- The middle of an underwater lamp's housing, between its head and its cable cap. 5 bar outside, air inside, salt water.
- Datum: the head's rear shoulder, z = 0, with the barrel toward −z.
- Head: a plain land of 29.45 mm, then an O-ring of 2 mm cord on a 26.4 mm root, both within 4.6 mm of the shoulder. An M28 × 1 male thread follows to z = −10.
- Cap: its face lies at z = −21. A 26.85 mm spigot enters 6.4 mm, with an O-ring of 2 mm cord on a 23.8 mm root. It must go on without turning. Four 2.4 mm holes on radius 16.5, at 20, 110, 200 and 290 degrees.
- A split holder with a 38.2 mm bore grips the barrel from z = −0.5 to −20.5.
- 40 a year.

All the work is in concentric bores, so this is a turned part. 6061-T6, anodised, stands the water and the holder's grip.

- Outside: 38 mm, which slides into the open holder with 0.2 mm of play.
- Head end: a 29.6 mm seat squeezes the O-ring to (29.6 − 26.4)/2 = 1.6 mm, or 20%. The M28 × 1 thread follows, ending in a relief.
- Cap end: a 27 mm bore gives the same 20% on the cap's ring.
- Both mouths have a lead-in, 1.7 mm long and 0.6 mm deep, so the rings are not cut on entry.
- Four M2 threads, 6 mm deep, take the cap's screws. They leave 2 mm to the 27 mm bore.

At the seat, 5 bar gives 0.5 × 19 / 4.2 = 2.3 MPa. The wall is set by threads and seals.

The part in CadQuery (millimetres):

```python
"""Lamp barrel."""

import math
import cadquery as cq

PITCH = {2: 0.4, 2.5: 0.45, 3: 0.5, 4: 0.7, 10: 1.5}
EDGE = 0.5  # lead-in chamfer
LAMP_SCREW_ANGLES = (20, 110, 200, 290)
NECK_D = 28
NECK_PITCH = 1
NECK_GROOVE = (1.8, 4.6)
NECK_SEAT = 29.6
SEAL_LEAD = (1.7, 0.6)
BARREL_D, BARREL_L, BARREL_BORE, BARREL_RELIEF = 38, 21, NECK_D - NECK_PITCH, (28.6, 11.5, 14.5)
CAP_SCREW_R = 16.5
CAP_THREAD_DEPTH = 6


def polar(radius, angle):
    return radius * math.cos(math.radians(angle)), radius * math.sin(math.radians(angle))


def around(radius, angles):
    return [polar(radius, a) for a in angles]


def drilled(d, depth):
    """A tapped blind hole from z = 0 down: the thread, then the tap drill's run-out."""
    core, end = (d - PITCH[d]) / 2, depth + 2 * PITCH[d]
    return (
        cq.Workplane("XZ")
        .polyline([(0, 0), (d / 2, 0), (d / 2, -depth), (core, -depth), (core, -end), (0, -end - 0.6 * core)])
        .close()
        .revolve(360, (0, 0, 0), (0, 1, 0))
    )


CAP_HOLES = around(CAP_SCREW_R, LAMP_SCREW_ANGLES)

r, room, seat, (relief, near, far), (long, deep) = BARREL_D / 2, BARREL_BORE / 2, NECK_SEAT / 2, BARREL_RELIEF, SEAL_LEAD
part = (
    cq.Workplane("XZ")
    .polyline([
        (seat + deep, 0), (r, 0), (r, EDGE - BARREL_L), (r - EDGE, -BARREL_L),
        (room + deep, -BARREL_L), (room, long - BARREL_L), (room, -far), (relief / 2, -far), (relief / 2, -near),
        (NECK_D / 2, -near), (NECK_D / 2, -NECK_GROOVE[1]), (seat, -NECK_GROOVE[1]), (seat, -long),
    ])
    .close()
    .revolve(360, (0, 0, 0), (0, 1, 0))
)

cap_hole = drilled(2, CAP_THREAD_DEPTH).rotate((0, 0, 0), (1, 0, 0), 180)
for x, y in CAP_HOLES:
    part = part.cut(cap_hole.translate((x, y, -BARREL_L)))

result = part
```
